Needed: the piece that clamps the inboard end of a mower's wheel axle to the chassis side plate, and against which a screw pushes to tension the track. Distances are from the plate's inner face.

- Plate: 4 mm thick, with a slot 17.5 mm wide, or a round hole of that size, in line with the axle.
- Beyond the plate a spacer with a 17 mm bore carries the axle, whose end lies 11 mm outboard of the inner face. The collar must centre itself in that bore.
- Screw: M10 socket head, 16 mm across and 10 mm high, pulled to about 25 kN into the axle.
- Tensioning screw: M10, parallel to the plate, its axis 12 mm inboard. Its whole tip should bear.
- A cutting deck moves up and down 27 mm inboard, and nothing may touch it.
- Outdoors; 3,000 a year.

The tensioning screw sets the height. Its tip spans 7 to 17 mm from the plate, so the collar is 17 mm thick. A screw head on top of that would reach 27 mm and touch the deck. I sink it in a recess 18 mm wide and 11 mm deep, so the head ends 1 mm below the face and 11 mm from the deck.

A spigot 16.9 mm across and 10 mm long passes through the slot into the spacer's bore, and stops 1 mm short of the axle so that the screw clamps the plate. The 32 mm rim bridges the slot: it rests on 274 mm², or 91 MPa at 25 kN.

Everything is round and nothing is welded, so it is turned from free-cutting bar and zinc-plated.

CAD program (OpenSCAD, mm):

```openscad
// Inner collar. Its screw is sunk, to keep clear of the deck.

$fn = 96;

clear_10 = 11;  // clearance hole
collar_d = 32;
collar_t = 17;
collar_spigot_d = 16.9;
collar_spigot_l = 10;
collar_recess_d = 18;
collar_recess = 11;

// Lies on the plate at z = 0, with its spigot through the slot in the axle spacer; the jack screw bears on its rim.
module collar(bore) {
    r = collar_d / 2;
    s = collar_spigot_d / 2;
    low = -collar_spigot_l;
    rotate_extrude()
        polygon(concat([
            [clear_10 / 2, low],
            [s - 1, low],
            [s, low + 1],
            [s, 0],
            [r, 0],
            [r, collar_t - 0.5],
            [r - 0.5, collar_t]
        ], bore));
}

c = collar_recess_d / 2;
seat = collar_t - collar_recess;

collar([[c, collar_t], [c, seat], [clear_10 / 2, seat]]);
```
